Behind each thigh cuff of a back-support suit, a woven elastic 146 mm long, 40 mm wide and 1.5 mm thick is sewn to the backing of the rear panel, just short of the inner band, and presses on the wearer's leg. Something has to lie between that elastic and the thigh, sewn to the elastic and stretching with it, so that its edges don't chafe through thin trousers during a full shift of walking and squatting. It carries no load of its own, gets damp with sweat, and 4,000 are wanted a year.

Chafing comes from the elastic's long edges, so the lining has to be wider than the elastic. At 62 mm it stands out by 11 mm on each side. It has the elastic's own length of 146 mm, so it covers it from end to end.

A knit 0.5 mm thick stretches with the elastic and adds little stiffness or bulk. It is bought as tape in the finished width and chopped to length, so the long edges against the leg are the tape's own, and neither a die nor a hem is needed.

CAD program (CadQuery, mm):

```python
"""Cuff lining."""

import cadquery as cq

KNIT = 0.5
CUFF_ELASTIC_LENGTH = 146
CUFF_LINING_WIDTH = 62

thickness = KNIT

result = cq.Workplane("XY").box(
    CUFF_ELASTIC_LENGTH, CUFF_LINING_WIDTH, thickness, centered=(False, True, False)
)
```
